- Part of a swivelling yoke on a tow robot: it joins the lower end of the swivel shaft to the frame that carries the towing links.
- Origin: the shaft's lower end face, on the axis; mm.
- Shaft side: a boss, 44 outside, on the axis, from 0.5 to 22 below the face.
- Link side: a box-section upright, 70 wide and 20 deep, whose rear face lies 90 behind the axis. Arm and upright form the yoke's lower corner.
- Worst load: 5.5 kN along the arm, entering at the shaft's end face, when a cart jerks at the lowest hook height. The swivel's brake adds 32 Nm about the axis.
- Room: a fixed cover 6 above the face, the robot's lid 41 below it.
- Indoors, in reach of knocks.
- One per robot, 150 a year.

With 47 mm between cover and lid, the arm has to be flat, and it must let a 44 mm boss through. A 70 × 20 × 2 mm steel box section does that. The 44.2 mm hole leaves 12.9 mm of tube on each side; a 50 mm section would leave only 2.9 mm.

The load enters about 12 mm above the tube's middle. The tube is weakest across the hole, where some 157 mm² of section are left. If the strips beside the boss had to carry everything, 5.5 kN would be 35 MPa, the offset would add 66 Nm / 880 mm³ = 75 MPa, and the brake 32 Nm / 4,200 mm³ = 8 MPa: 118 MPa in all. S235 yields at twice that, so the thin wall can stay.

I saw the rear end at 45°. The upright has the same section, so the two mitres close each other and the weld runs round the whole corner. The other end runs 28 mm past the axis, which leaves 6 mm of wall beyond the hole. The boss is welded in before its bore is reamed, so the hole in the tube needs no precision.

CAD program (OpenSCAD, mm):

```openscad
// Lower yoke arm, drawn upside down: z = 0 is its underside, 22 below the shaft's end face, and z points down. x points to the rear from the axis.

$fn = 96;

YOKE_WEB = 90;
YOKE_TUBE = 20;
YOKE_WALL = 2;
YOKE_ARM = 70;  // width
YOKE_NOSE = 28;
YOKE_BOSS_D = 44;
eps = 0.01;

module rounded_rectangle(w, h, radius) {
    offset(r = radius)
        square([w - 2 * radius, h - 2 * radius], center = true);
}

// EN 10219 hollow section, with corners of twice the wall.
module box_section(w, h, wall) {
    difference() {
        rounded_rectangle(w, h, 2 * wall);
        rounded_rectangle(w - 2 * wall, h - 2 * wall, wall);
    }
}

module drill(d, depth) {
    translate([0, 0, -depth - eps])
        cylinder(d = d, h = depth + 2 * eps);
}

difference() {
    translate([-YOKE_NOSE, 0, -YOKE_TUBE / 2])
        rotate([90, 0, 90])
            linear_extrude(YOKE_NOSE + YOKE_WEB)
                box_section(YOKE_ARM, YOKE_TUBE, YOKE_WALL);

    // 45 degree cut across the rear end
    rotate([90, 0, 0])
        linear_extrude(YOKE_ARM + 2, center = true)
            polygon([
                [YOKE_WEB + eps, eps],
                [YOKE_WEB - YOKE_TUBE - eps, -YOKE_TUBE - eps],
                [YOKE_WEB + eps, -YOKE_TUBE - eps]
            ]);

    drill(YOKE_BOSS_D + 0.2, YOKE_TUBE);
}
```
